- Purpose: to close a motor bracket from below, under running belts, and to carry two stop lugs for the belt tensioner's arm.
- Datum: the machine's centre line, the line from there to the motor, and the floor.
- Two upright webs stand 247.6 mm apart, evenly about that line. The motor's mounting plate crosses it at 363.3 mm.
- The round base wall, 276.2 to 285.75 mm in radius, is cut down to 408.65 mm above the floor between the webs. The part lies on that edge and must cover it.
- The head of the idler's bolt sweeps past 422.5 mm up.
- The lugs are 30 mm long and 23 mm high. The inner one reaches in to 252.7 mm along the line.
- While the belts are being set, the arm can press a lug with 270 N, at most 23 mm above its foot.
- 40 a year; splashes of soapy water.

The opening is a rectangle with one curved side, and a straight-cut plate covers it. The shelf is laser-cut from 6.35 mm S235 plate, 118.3 × 247.4 mm, then welded in and painted.

The width leaves 0.1 mm a side between the webs, close enough to weld. The inner edge lies 245 mm from the centre line. There even the corners reach 2 mm past the inside of the round wall, so its cut edge is covered across the shelf's full width without a curved cut. The same edge leaves 7.7 mm beyond the inner lug for its weld.

Resting on the wall at 408.65 mm, the plate has its top at 415 mm, and the idler's bolt passes 7.5 mm above it.

The lugs load it lightly: 270 N × 23 mm = 6.2 N m. If only the 30 mm of plate under a lug took that, it would see about 31 MPa.

The part in OpenSCAD (millimetres):

```openscad
// Bracket shelf. Shuts the bracket under the belts, lies on the cut-down edge of the round base wall and carries the stops of the tensioner's arm.
// x runs from the machine's centre line toward the motor; z = 0 is the shelf's underside, 408.65 above the floor.

$fn = 96;

PLATE_1_4 = 6.35;
PLATE_3_8 = 9.53;
PLATE_1_2 = 12.7;
FIT_UP = 0.1;  // gap a side between cut edges that are welded
BRACKET_HALF = 133.35;
BRACKET_X = 376;
CHEEK_T = PLATE_3_8;
MOTOR_PLATE_T = PLATE_1_2;
SHELF_T = PLATE_1_4;
CHEEK_Y = BRACKET_HALF - CHEEK_T;
CHEEK_X1 = BRACKET_X - MOTOR_PLATE_T;
SHELF_IN = 245;

module shelf() {
    translate([SHELF_IN, -(CHEEK_Y - FIT_UP), 0])
        cube([CHEEK_X1 - SHELF_IN, 2 * (CHEEK_Y - FIT_UP), SHELF_T]);
}

shelf();
```
